- Links the two stages of a planetary gear: three planets drive it, and it drives the next sun.
- Datum: gear axis and the carrier's face toward the motor.
- Planets: three, at 120° on a 10.5 mm radius, each running on a hardened 4 m6 x 10 mm pin. They are 6 mm wide and end 0.2 mm before the datum face.
- Next sun: a ground shank 5.025 mm across and 3.9 mm long, entering from the far side.
- Room: 34.4 mm inside the ring gear's teeth, and 4.2 mm between the planets and the next thrust washer. There is no bearing; the carrier centres itself on the gears.
- Load: 1.2 N m at peak, in both directions; up to 650 rpm.
- Runs in grease.
- 4,000 a year.

Each pin carries 1.2 / (3 x 0.0105) = 38 N, overhung from one side, so what counts is a firm, square seat. The carrier is a plain disc 4 mm thick, and the pins are pressed through its full thickness into 3.98 mm holes. That leaves 6 mm of each pin standing out for its planet.

The sun is pressed into a 5 mm bore with 0.025 mm of interference. All four seats are reamed in one set-up, so that the planets share the load.

The outside is 29 mm, which leaves 2 mm beyond each pin hole and 2.7 mm to the ring gear's teeth, enough for a part that floats. Three 8 mm holes between the pins take 4.7 g out of a 20 g disc.

They leave only 2 mm of metal round the sun's bore. That wall has to hold the press fit, so the disc is turned from 42CrMo4 rather than aluminium.

CAD program (build123d, mm):

```python
"""First carrier."""

import math
from build123d import *

MODULE = 0.5
SUN_TEETH = 13
PLANET_TEETH = 29
ORBIT = MODULE * (SUN_TEETH + PLANET_TEETH) / 2
SUN_SHANK = (5, 4)
PLANET_PIN = (4, 10)
CARRIER_T = 4
CARRIER_D = 29
PRESSED = -0.02  # a dowel's hole, against its size


def sin(degrees):
    return math.sin(math.radians(degrees))


def cos(degrees):
    return math.cos(math.radians(degrees))


def polar(radius, angle):
    return radius * cos(angle), radius * sin(angle)


def turned(points):
    """A solid of revolution about z from its half section (radius, z)."""
    with BuildPart() as solid:
        with BuildSketch(Plane.XZ):
            Polygon(*points, align=None)
        revolve(axis=Axis.Z)
    return solid.part


def ring(bore, outside, z0, z1, edge=0.0):
    """A plain ring with its outer edges broken."""
    r, R = bore / 2, outside / 2
    return turned([(r, z0), (R - edge, z0), (R, z0 + edge), (R, z1 - edge), (R - edge, z1), (r, z1)] if edge else [(r, z0), (R, z0), (R, z1), (r, z1)])


PLANET_ANGLES = (0, 120, 240)
PLANET_SPOTS = [polar(ORBIT, a) for a in PLANET_ANGLES]
RELIEFS, RELIEF_D = [polar(8.5, a) for a in (60, 180, 300)], 8

with BuildPart() as carrier:
    add(ring(SUN_SHANK[0], CARRIER_D, 0, CARRIER_T, 0.3))
    with Locations(PLANET_SPOTS):
        Hole((PLANET_PIN[0] + PRESSED) / 2)
    with Locations(RELIEFS):
        Hole(RELIEF_D / 2)

result = carrier.part
```
